The blower of a hand-carried fogger draws room air through a round inlet at its rear. A filter there keeps out dust and fluff.

Interfaces, from the grille's outer face:
- The grille is flat, with slots inside a 90 mm circle.
- A round collar stands 19 mm out from it, 93 mm inside at the grille and 93.4 mm at its open end.

Requirements:
- Pass 26 l/s of air, all of it through the filter.
- Stay in place when the unit is carried or tilted 40° either way, with the blower off.
- Come out by hand, without tools, for washing in water.
- Work in damp air with some drifting disinfectant mist, at 5 to 40 °C.

The product uses one, so 10,000 a year, plus spares.

Open-cell foam suits a filter that is washed and put back, and it can hold itself in place. The pad is 95 mm across, 2 mm more than the collar at the grille. That squeeze closes the edge against bypass and keeps the pad in when the blower is off; in use the suction presses it on the grille. It pulls out with two fingers.

At 26 l/s the air meets the collar's 68 cm² at about 3.8 m/s. The pad is 4 mm thick and lies flat on the grille, which supports it between the slots.

The outer face has dimples 2.4 mm wide and 1 mm deep on a 7 mm grid. They are blind, so at least 3 mm of foam filters the air everywhere. Dimpling and trimming take one stroke of a warm die. The pressure drop with a dirty pad is to be tested.

The model, in CadQuery:

```python
"""Filter pad. Its z runs from the dimpled outer face, at 0, to the face that lies on the grille, at FILTER_T."""

import math

import cadquery as cq

FILTER_D, FILTER_T, DIMPLE_PITCH, DIMPLE_R, DIMPLE_DEPTH = 95, 4, 7, 1.2, 1

pad = (
    cq.Workplane("XZ")
    .polyline([(0, 0), (FILTER_D / 2, 0), (FILTER_D / 2 - 0.1, FILTER_T), (0, FILTER_T)])
    .close()
    .revolve(360, (0, 0, 0), (0, 1, 0))
)

# blind dimples: all the air goes through foam
grid = [(DIMPLE_PITCH * i, DIMPLE_PITCH * j) for i in range(-6, 7) for j in range(-6, 7)]
dimple = cq.Solid.makeCone(DIMPLE_R, DIMPLE_R - 0.3, DIMPLE_DEPTH)
dimples = (
    cq.Workplane("XY")
    .pushPoints([(x, y) for x, y in grid if math.hypot(x, y) < FILTER_D / 2 - 2.5])
    .eachpoint(lambda loc: dimple.moved(loc))
)

result = pad.cut(dimples)
```
